A robot's forearm starts with a quarter bend, and that bend is yours. It bolts to the elbow joint and turns the arm into the forearm tube; 100 a year.

Put the origin where the joint's axis, z, meets the joint's face, with the part below it. The joint is Ø106 and has a pilot Ø80, 2.5 high, twelve M4 screws on Ø90 at 1.5° and every 30° on, and a 3 mm dowel at 256.5°, standing out 4 mm. With the arm straight, a zero mark on the joint's housing stands at 0°; give the bend one to meet it.

The tube leaves along +x. Its axis lies 59 mm below the face and its end at x = 73. It is Ø82.5 outside with a Ø76 socket 17 mm deep, and is held by eight radial M3 screws, 5.5 mm from its end, at 45° steps from the bend's plane. Both outsides should run on smoothly.

Wires pass through; leave them at least 60 mm. A brake stop puts 200 N m through it.

A hollow bend that narrows as it turns can't be bored, and welding it from mitred tube would leave seams to dress on a visible part. A sand casting in A356 over a bent core gives the shape directly; only the two ends and the threads are machined.

The outside is lofted through circles from Ø106 to Ø82.5, and the core follows 5 mm inside. At the joint the metal thickens to a 14 mm ring with a Ø74 opening, for the recess that takes the pilot and M4 threads 9 mm deep.

The tube end is a spigot, Ø75.88 × 16, cored Ø64, so about 6 mm of wall holds the M3 threads. It is the weakest section. Less the eight holes it has some 19,000 mm³ of modulus, and 200 N m makes about 11 MPa, which is low for this alloy. The core's corners are rounded at 2.5 mm.

The model, in build123d:

```python
"""Elbow."""

import math
from types import SimpleNamespace
from build123d import *

SHOULDER_HEIGHT = 152
FOREARM = 395
WRIST_OFFSET = 102
WRIST_LENGTH = 102
WRIST_BRANCH = 54
POSE_SHOULDER = 10
POSE_ELBOW = 28.5
POSE_WRIST = -24.5
BASE_H = 92
XT30, MR30, MICRO_FIT, PICO_LOCK, GH, SH = (2.6, 5, 7), (2.6, 3.5, 7), (2.2, 3, 7), (1.1, 2, 3), (2.1, 1.25, 3), (1.6, 1, 3)


def port(kind, angle, mouth, side=0):
    """A side-entry socket on a round board, whose mouth lies along a ray and to its left."""
    return SimpleNamespace(kind=kind, z=kind[0], pitch=kind[1], depth=kind[2], angle=angle, mouth=mouth, side=side)


LARGE = SimpleNamespace(
    name="Large", od=106, bore=99, seat_bore=80, seat_t=6, window=74, shell_m=5, shell_hole=5.8,  # shell and its inner flange, whose holes are ISO 273 coarse
    screws=12, m=4, pcd=90, thread=9, pilot=80, tack=3, output_screw=30, shell_screw=20, unit_screw=12,  # bolt circle of the joint
    flange_t=6, web_d=72, web_z=3, hub_z=16.5, nose_seal=34, nose_seal_w=4, tube_d=21, tube_bore=16, tube_bearing=27,  # output flange and cable tube
    pitch_d=63.5, spline_d=82, spline_pcd=74, spline_bore=7.5, spline_screw=20, register=66, cam_d=45.2, cam_w=9,  # size 25 gear
    roller=4, race_d=76, race_z=13, race_step=17,  # output bearing
    hat_z=8.5, outer_z=23.5, spline_z=25, plate_z=37, carrier_z=44, seat_z=50, scallop=8,
    shaft_bore=23, journal=30, bearing_od=42, seal_od=37, washer_id=35, washer_t=0.5, nut_af=32,
    stator_d=70, stack=25, rim=2, gap_d=51, rotor_bore=40, stack_z=51, carrier_d=78,
    brake_d=70, brake_t=14, brake_pcd=62, motor_ring=48, output_ring=38, reader_d=53, reader_pcd=40, board_d=78, board_hole=18,
    reader_bore=28, steady_z=-1.5,  # the tube's bearing reaches into the reader, so that its lock ring stays 1.3 under the motor socket's pins
    outer=port(XT30, 0, 26.5), outer_bus=port(GH, 0, 32, 12), inner=port(XT30, 140, 18), inner_bus=port(GH, 40, 21), wrist=port(MICRO_FIT, 95, 16),
    motor=port(MR30, 240, 24.4, -4), sensor=port(SH, 240, 32, 7), brake=port(SH, 200, 32), encoder=port(SH, 326, 32),
    bridge_row=16.7, bridge_pitch=12, pad_l=38, pad_w=7,  # power stage and its gap pad
    annulus=44, lead=2.2, lead_r=37.4, lead_slot=20, notch=33, grommet_d=17.4, clamp_d=14, wave=3.5)  # cable ways
SMALL = SimpleNamespace(
    name="Small", od=85, bore=78, seat_bore=60, seat_t=5, window=54, shell_m=4, shell_hole=4.8,  # shell and its inner flange, whose holes are ISO 273 coarse
    screws=8, m=3, pcd=69, thread=6.5, pilot=60, tack=2.5, output_screw=25, shell_screw=16, unit_screw=10,  # bolt circle of the joint
    flange_t=5.5, web_d=52, web_z=0, hub_z=13, nose_seal=22, nose_seal_w=3, tube_d=13, tube_bore=10, tube_bearing=18,  # output flange and cable tube
    pitch_d=43.2, spline_d=62, spline_pcd=54, spline_bore=6.2, spline_screw=18, register=46, cam_d=30.3, cam_w=6.5,  # size 17 gear
    roller=3, race_d=56, race_z=11.5, race_step=14.5,  # output bearing
    hat_z=7.5, outer_z=19.5, spline_z=21, plate_z=31, carrier_z=37.5, seat_z=41.5, scallop=6.6,
    shaft_bore=14, journal=20, bearing_od=32, seal_od=26, washer_id=26.4, washer_t=0.4, nut_af=22,
    stator_d=50, stack=14, rim=1.6, gap_d=35, rotor_bore=26, stack_z=45, carrier_d=57,
    brake_d=52, brake_t=13, brake_pcd=45, motor_ring=34, output_ring=24, reader_d=36, reader_pcd=27, board_d=58, board_hole=13,
    reader_bore=16.5, steady_z=0.3,  # the tube's bearing lies above the reader
    outer=port(MICRO_FIT, 0, 19.5), outer_bus=port(GH, 0, 22.5, 9.3), inner=port(MICRO_FIT, 95, 14.5), inner_bus=port(GH, 155, 12),
    motor=port(PICO_LOCK, 240, 22.5, -1), sensor=port(PICO_LOCK, 240, 22.5, 4), brake=port(SH, 128, 23.3), encoder=port(SH, 326, 23.3),
    bridge_row=19, bridge_pitch=8.2, pad_l=26, pad_w=5,  # power stage and its gap pad
    annulus=34.5, lead=1.4, lead_r=27.8, lead_slot=14, notch=24.5, grommet_d=11, clamp_d=7.8, wave=2)  # cable ways
LEAD_IN = 0.5
PUSH = 0.12
PRESS = 0.02
RECESS_H = 3
GEAR_PILOT = 1.5
BEARING_W = 7
SEAL_W = 4
LIP = 1
WASHER_H = 1.6
CARRIER_LIP = 1.5
WINDING = 4
SEAM_GAP = 0.25
BOARD_T = 1.6
SPACER_L = 3
RING_TOP = 4
RING_T = 2
READ_GAP = 0.5
CHIP_T = 1
HUB_PILOT = 2
LOCK_T = 2
TUBE_BEARING_W = 4
DOWEL_D = 3
DOWEL_HOLE = 5
SIGNAL_SLOT = 8
WAVE_HUB = 2
BRAKE_HUB = 7
SHAFT_NUT_T = 4
RUN_OUT = 2.2
for j in (LARGE, SMALL):
    half = 180 / j.screws
    j.output_angles = [2 * half * k for k in range(j.screws)]  # screws to the neighbour, reached through the scallops
    j.land_angles = [a + half for a in j.output_angles]  # between the scallops
    j.tack_angles, j.dowel_angle = (half, 180 + half), 90 + half
    j.unit_angles = (90 + half, 270 + half)  # hold the unit together; their heads clock it in the shell
    j.shell_angles = [a for a in j.land_angles if a not in j.unit_angles]
    j.held_by = (j.shell_angles, j.shell_m), (j.unit_angles, j.m)
    j.flange_d = j.bore - 2 * SEAM_GAP
    j.brim_d, j.spline_pilot, j.bell_bore = j.flange_d - 2, j.register + 2, j.brake_d + 0.2
    j.spline_seat = j.carrier_z - j.m - 0.5
    j.seal_z = j.plate_z - GEAR_PILOT
    j.washer_z = j.seal_z + SEAL_W + LIP
    j.bearing_z, j.plate_back = j.washer_z + WASHER_H, j.carrier_z + 2
    j.lip_z = j.stack_z + j.stack + WINDING + 1
    j.rear_z = j.lip_z + CARRIER_LIP
    j.brake_z = j.rear_z + BEARING_W
    j.brake_top = j.brake_z + j.brake_t
    j.ring_top = j.brake_top + RING_TOP
    j.reader_z = j.ring_top + READ_GAP + CHIP_T
    j.ceiling = j.reader_z + BOARD_T
    j.tube_bearing_z, j.bell_top = j.ceiling + j.steady_z, j.ceiling + TUBE_BEARING_W
    j.board_z = j.bell_top + SPACER_L
    j.cam_end, j.nose_seal_z, j.grommet_z = j.seal_z - 1, j.hub_z - j.nose_seal_w, j.web_z - 1
    j.wave_z, j.rear_step, j.encoder_hub_z = j.cam_end - j.cam_w - WAVE_HUB, j.brake_z - 0.5, j.brake_z + BRAKE_HUB
    j.shaft_z, j.nose_end, j.shaft_end = j.nose_seal_z + 0.5, j.wave_z - SHAFT_NUT_T - 1, j.ring_top - RING_T - 0.5
    j.step, j.shaft_thread, j.nose, j.tube_journal = j.journal - 2, j.journal - 3, j.journal - 4, j.tube_d - 1
    j.step_start, j.step_end, j.rotor_end = j.wave_z + RUN_OUT, j.encoder_hub_z + HUB_PILOT, j.stack_z + j.stack + 1
    j.shaft_threads, j.hub_thread_z = [(j.nose_end, j.step_start - 1.2), (j.shaft_end, j.step_end + 1.2)], j.step_end + RUN_OUT
    j.lock_z = j.tube_bearing_z + TUBE_BEARING_W
    j.tube_thread = (j.lock_z + LOCK_T, j.lock_z - 1)
    j.notches = [(j.motor.angle, j.lead_slot), (j.brake.angle, SIGNAL_SLOT), (j.encoder.angle, SIGNAL_SLOT)]
MARK_D, MARK_L, MARK_DEPTH = 2, 3, 0.6  # zero marks, on both sides of each joint's seam
CORE_R = 2.5
SPIGOT_L = 16
SPIGOT_WALL = 6
RADIAL_Z = 5.5
TWELVE, EIGHT = range(15, 375, 30), range(0, 360, 45)
FORE_TUBE = SimpleNamespace(d=82.5, wall=4, socket=76, near=EIGHT, far=TWELVE)
SHOULDER = SimpleNamespace(j=LARGE, length=122, branch=SHOULDER_HEIGHT - BASE_H, out=56, blend=6, tube=None, clock=0, turn=90 + POSE_SHOULDER, deeper=2.5, mark=90)
FORE = SimpleNamespace(j=SMALL, length=112, branch=57, out=47, blend=4, tube=FORE_TUBE, clock=-POSE_WRIST)
WRIST = SimpleNamespace(j=SMALL, length=109, branch=WRIST_BRANCH, out=WRIST_LENGTH - WRIST_BRANCH, blend=6, tube=None, clock=0, turn=0, deeper=0, mark=180)
ELBOW_DROP = SHOULDER.out + FORE.branch + WRIST.out - WRIST_OFFSET
ELBOW_OUT, ELBOW_WALL, ELBOW_RING, ELBOW_FULL, ELBOW_TURN = 73, 5, 14, 2.1, 180 - POSE_ELBOW
FORE_TUBE.length = FOREARM - ELBOW_OUT - FORE.out
PITCH = {2: 0.4, 2.5: 0.45, 3: 0.5, 4: 0.7, 5: 0.8, 6: 1, 8: 1.25, 10: 1.5}
UP, DOWN = (Align.CENTER, Align.CENTER, Align.MIN), (Align.CENTER, Align.CENTER, Align.MAX)


def polar(r, angle):
    return r * math.cos(math.radians(angle)), r * math.sin(math.radians(angle))


def circle_of(pcd, angles, z=0):
    return [Pos(*polar(pcd / 2, a), z) for a in angles]


def radial(r, angle, z):
    """A place at radius r whose z points outward."""
    return Rot(0, 0, angle) * Pos(r, 0, z) * Rot(0, 90, 0)


def holes(places, d, depth):
    """Holes that go down each place's z."""
    with Locations(*places):
        Cylinder(d / 2, depth, align=DOWN, mode=Mode.SUBTRACT)


def tapped(places, m, depth):
    """Blind threads, drilled two pitches deeper."""
    holes(places, m, depth)
    holes(places, m - PITCH[m], depth + 2 * PITCH[m])


def reamed(places, d, depth):
    """Blind holes for pins, drilled a little deeper."""
    holes(places, d, depth)
    holes(places, round(d) - 0.2, depth + 0.6)


def bolt_face(j, face, deeper=0):
    """The face that a drive unit's output is bolted to: recess for its pilot, threads and dowel hole."""
    with Locations(face):
        Cylinder(j.pilot / 2, RECESS_H, align=DOWN, mode=Mode.SUBTRACT)
        Cone(j.pilot / 2, j.pilot / 2 + LEAD_IN, LEAD_IN, align=DOWN, mode=Mode.SUBTRACT)
    tapped([face * p for p in circle_of(j.pcd, j.output_angles)], j.m, j.thread + deeper)
    reamed([face * p for p in circle_of(j.pcd, [j.dowel_angle])], DOWEL_D + PRESS, DOWEL_HOLE)


def spigot(tube, face, angles):
    """The stub that an arm tube slips over, with its radial threads."""
    d = tube.socket - PUSH
    with Locations(face):
        Cylinder(d / 2, SPIGOT_L - 1, align=UP)
    with Locations(face * Pos(0, 0, SPIGOT_L - 1)):
        Cone(d / 2, d / 2 - 1, 1, align=UP)
    holes([face * radial(d / 2, a, RADIAL_Z) for a in angles], 3, SPIGOT_WALL + 1)


def zero_marks(d, face, angles=(0, 180)):
    """Places of the round grooves that run down from a seam's face."""
    return [face * p for p in circle_of(d + MARK_D - 2 * MARK_DEPTH, angles)]


ELBOW_END, ELBOW_MARKS = radial(ELBOW_OUT, 0, -ELBOW_DROP), zero_marks(LARGE.od, Pos(0, 0, 0), [0])


def elbow_sections(wall=0):
    """Circles between the inside and the outside of the bend."""
    faces = []
    for step in range(7):
        c, s = (abs(v) ** (2 / ELBOW_FULL) if abs(v) > 1e-9 else 0 for v in polar(1, 15 * step))
        inner, outer = (Vector(ELBOW_OUT - (ELBOW_OUT - side * LARGE.od / 2) * c, 0, -(ELBOW_DROP - side * FORE_TUBE.d / 2) * s) for side in (1, -1))
        across = (inner - outer).normalized()
        plane = Plane((inner + outer) / 2, x_dir=across, z_dir=across.cross(Vector(0, 1, 0)))
        faces.append(Face(Wire.make_circle((inner - outer).length / 2 - wall, plane)))
    return faces


def elbow_skin():
    with BuildPart() as skin:
        loft(elbow_sections())
    return skin.part


def elbow_room(past=1):
    """The cored hollow, which leaves a bolt ring at one end and the spigot's wall at the other."""
    with BuildPart() as room:
        loft(elbow_sections(ELBOW_WALL))
        split(bisect_by=Plane.XY.offset(-ELBOW_RING), keep=Keep.BOTTOM)
        split(bisect_by=Plane.YZ.offset(ELBOW_OUT - ELBOW_WALL), keep=Keep.BOTTOM)
        fillet(room.faces().filter_by(GeomType.PLANE).edges(), CORE_R)
        with Locations((0, 0, past)):
            Cylinder(LARGE.window / 2, ELBOW_RING + 1 + past, align=DOWN)
        with Locations(ELBOW_END * Pos(0, 0, SPIGOT_L + past)):
            Cylinder(FORE_TUBE.socket / 2 - SPIGOT_WALL, SPIGOT_L + ELBOW_WALL + 1 + past, align=DOWN)
    return room.part


with BuildPart() as elbow:
    add(elbow_skin())
    spigot(FORE_TUBE, ELBOW_END, FORE_TUBE.near)
    add(elbow_room(), mode=Mode.SUBTRACT)
    bolt_face(LARGE, Rot(0, 0, ELBOW_TURN))
    holes(ELBOW_MARKS, MARK_D, MARK_L)

result = elbow.part
```
